Robot leads pass through a hollow reducer whose input shaft spins at up to about 5,500 rpm. They need a guard that stands still relative to the forearm.

Datum: the end face of the reducer's output spigot, on its axis. The shaft's bore is 17 mm, and the shaft's far end is 55 mm behind the datum. In front, the forearm has a 30 mm pilot bore with a floor 2.03 mm from the datum. Beyond that floor the hole is 22 mm.

The bundle is 10 mm across. Its plugs, up to 7 × 11 mm, are threaded through one at a time during assembly and service. Its leads are up to 3 mm thick, and it also holds two 4 mm air hoses, which have no plugs. The leads twist ±190° and rub lightly on what surrounds them. The guard must never touch the shaft. 200 a year.

The space is set by two numbers: a 17 mm shaft bore outside and a 7 × 11 mm plug inside. The plug measures √(7² + 11²) = 13.0 mm across its corners, so the bore is 14. A plug in the middle leaves (14 − 7) / 2 = 3.5 mm on each side for the 3 mm leads that are already through. The 4 mm hoses would not fit there, so they go through last. The outside is 16, which leaves 0.5 mm to the spinning shaft all round.

That makes a wall of only 1 mm on a tube held at one end, so I want metal for stiffness. It is turned and drilled from 6061-T6 bar and left bare, as the leads are greased and rub only lightly.

The tube reaches 56 mm behind the datum, 1 mm past the end of the shaft, so no lead can touch the shaft's edge. A flange 2 mm thick and 29.9 across centres it in the 30 mm pilot, where the reducer shuts it in. The bore's front edge has a 1 mm chamfer, the rear one 0.4.

The model, in FreeCAD:

```python
"""Elbow tube."""

import FreeCAD as App
import Part
from FreeCAD import Vector

TUBE4 = (16, 14, 58, 29.9)  # outer, bore, length, flange
TUBE_FLANGE = 2


def turned(profile):
    """The solid that a list of (radius, z) sweeps about z."""
    points = [Vector(r, 0, z) for r, z in profile]
    face = Part.Face(Part.makePolygon(points + points[:1]))
    return face.revolve(Vector(0, 0, 0), Vector(0, 0, 1), 360)


def tube_profile(t):
    outer, bore, length, flange = t
    r, end, top = bore / 2, TUBE_FLANGE - length, TUBE_FLANGE
    mouth = [(r + 1, top), (r, top - 1)]
    return [(r + 0.4, end), (outer / 2 - 0.3, end), (outer / 2, end + 0.3), (outer / 2, 0), (flange / 2, 0), (flange / 2, TUBE_FLANGE - 0.3),
            (flange / 2 - 0.3, TUBE_FLANGE), *mouth, (r, end + 0.4)]


tube = turned(tube_profile(TUBE4))

result = tube
Part.show(result)
```
